A toy quadcopter of 80 g stands on a pair of these, one each side, and may fall flat on them from 0.85 m. Measured from the craft's centre and down from its flat belly, each side has two sockets at 17.6 mm out and 16.25 mm fore and aft, 4.3 mm wide outward and 3.3 mm along the craft, whose walls end 5.4 mm above the belly at the inner side and slope up outward at 34 degrees. A camera hangs between the pair to 13.5 mm below the belly and 13 mm each side of centre; the craft should stand at least 60 mm wide with 10 mm or more under the camera, no more than 35 mm below the belly, and the legs must push in without tools, 100,000 a year.

One loop from socket to socket gives a long runner on the floor and no free ends to snap. PA6 takes the bending of a hard landing better than a stiff plastic would.

The loop splays at 34 degrees and its runner lies about 35 mm out, so the pair stands 70 mm wide, with 17 mm under the camera. It is a 4.3 mm rod, hollowed by a 2 mm slot. Towards the belly the slot grows shallow, because the bending moment rises there. A 0.8 mm web crosses the hollow in the middle of the runner.

Each end is a split tab with two 0.5 mm barbs. In the 3.3 mm socket each half must spring in 0.45 mm, and the 1 mm split allows 0.5. Tabs and barbs rise outward at the same 34 degrees, so the whole leg leaves a two-part mould in one direction.

A flat fall brings 0.08 x 9.81 x 0.85 = 0.67 J to the pair. It may still bend them and has to be tried.

The model, in FreeCAD:

```python
"""Leg. x runs outward and y along the craft, both from its centre; z runs up, with the belly at 30.5 and the floor near 0."""

import math
import FreeCAD as App
import Part
from FreeCAD import Vector

DRAFT = 0.6
BELLY = 30.5
PLAY = 0.1
LEG = ((17.6, 16.2, 32), (19.1, 16.6, 27), (22.6, 19.4, 20.7), (28.4, 24.6, 14), (31.6, 26.2, 10), (33.9, 25.1, 5.6), (35.2, 20.3, 2.3),
       (35.2, 14, 2.7), (35, 7, 3.6), (34.9, 0, 3.9))
LEG_D, LEG_SLOT, LEG_WEB, LEG_SPLAY = 4.3, 2, 0.8, 34
SLOT_DEEP_Z, SLOT_SHALLOW_Z = 10, 24  # between these heights the slot grows shallow, as the bending moment rises
TAB_X, TAB_Y, TAB_W, TAB_T, TAB_L, TAB_SLOT, TAB_BARB = 17.6, 16.25, 3.2, 4.2, 5.4, 1, 0.5


def polygon(points):
    return Part.makePolygon([Vector(*p) for p in points + points[:1]])


def frame(origin, x_dir, z_dir):
    return App.Placement(origin, App.Rotation(x_dir, z_dir.cross(x_dir), z_dir, "ZXY"))


def rib(x0, x1, y0, y1, z0, z1, draft=DRAFT):
    """A rib with these sides at z1, which widens toward z0."""
    grow = abs(z1 - z0) * math.tan(math.radians(draft))
    rings = [polygon([(x0 - g, y0 - g, z), (x1 + g, y0 - g, z), (x1 + g, y1 + g, z), (x0 - g, y1 + g, z)]) for g, z in ((grow, z0), (0, z1))]
    return Part.makeLoft(rings, True, True)


def channel(d, slot, filled=0):
    """A round rod's section, cored out from below to an even wall, or with a part of that depth filled; the origin is its middle."""
    lip = -math.sqrt(d * d - slot * slot) / 2
    level = lip * filled
    floor = slot / 2 + (lip - level) * math.tan(math.radians(3))
    lip_l, lip_r = Vector(-slot / 2, lip, 0), Vector(slot / 2, lip, 0)
    floor_l, floor_r = Vector(-floor, level, 0), Vector(floor, level, 0)
    top = Part.Arc(lip_l, Vector(0, d / 2, 0), lip_r)
    bottom = Part.Arc(floor_r, Vector(0, level + (0.9 - 0.6 * filled) * floor, 0), floor_l)
    return Part.Wire([top.toShape(), Part.makeLine(lip_r, floor_r), bottom.toShape(), Part.makeLine(floor_l, lip_l)])


def leg_pull():
    return Vector(math.cos(math.radians(LEG_SPLAY)), 0, math.sin(math.radians(LEG_SPLAY)))


def leg_line():
    curve = Part.BSplineCurve()
    curve.interpolate([Vector(x, -y, z) for x, y, z in LEG[:-1]] + [Vector(*p) for p in LEG[::-1]])
    return curve.toShape()


def leg_tab():
    """A split tab with two barbs. It rises outward at the leg's splay, so that it leaves the mould with the leg."""
    ends = []
    for x, less, rise in ((-TAB_T / 2, 0, 0), (TAB_T / 2, 0.06, TAB_T * math.tan(math.radians(LEG_SPLAY)))):
        side, slot = TAB_W / 2 - less, TAB_SLOT / 2 + less
        ledge, tip = BELLY + TAB_L + PLAY + rise + less, BELLY + TAB_L + 2 + rise - less
        half = [(side, BELLY - 1.2), (side, ledge), (side + TAB_BARB, ledge), (side + TAB_BARB, ledge + 0.3), (side - 0.15, tip), (slot + 0.2, tip), (slot, BELLY + 0.2 + rise - less)]
        ends.append(polygon([(x, y, z) for y, z in half + [(-y, z) for y, z in half[::-1]]]))
    return Part.makeLoft(ends, True, True)


line, sections = leg_line(), []
for k in range(49):
    at = line.Curve.parameterAtDistance(line.Length * k / 48, line.FirstParameter)
    origin, way = line.valueAt(at), line.tangentAt(at)
    up = min(max((origin.z - SLOT_DEEP_Z) / (SLOT_SHALLOW_Z - SLOT_DEEP_Z), 0), 1)
    section = channel(LEG_D, LEG_SLOT, 0.9 * up * up * (3 - 2 * up))
    sections.append(section.transformed(frame(origin, leg_pull().cross(way), way).toMatrix()))
leg = Part.makeLoft(sections, True, False, False, 8)

# a web across the runner's hollow
web = rib(-LEG_WEB / 2, LEG_WEB / 2, -LEG_SLOT / 2 - 0.2, LEG_SLOT / 2 + 0.2, LEG_SLOT / 2 + 0.2, 0.55 - LEG_D / 2)
leg = leg.fuse(web.transformed(frame(Vector(*LEG[-1]), Vector(0, 1, 0), leg_pull()).toMatrix()))
leg = leg.cut(Part.makeBox(40, 60, 40 - BELLY, Vector(0, -30, BELLY)))
tab = leg_tab()
leg = leg.multiFuse([tab.translated(Vector(TAB_X, y, 0)) for y in (TAB_Y, -TAB_Y)])

result = leg.removeSplitter()
Part.show(result)
```
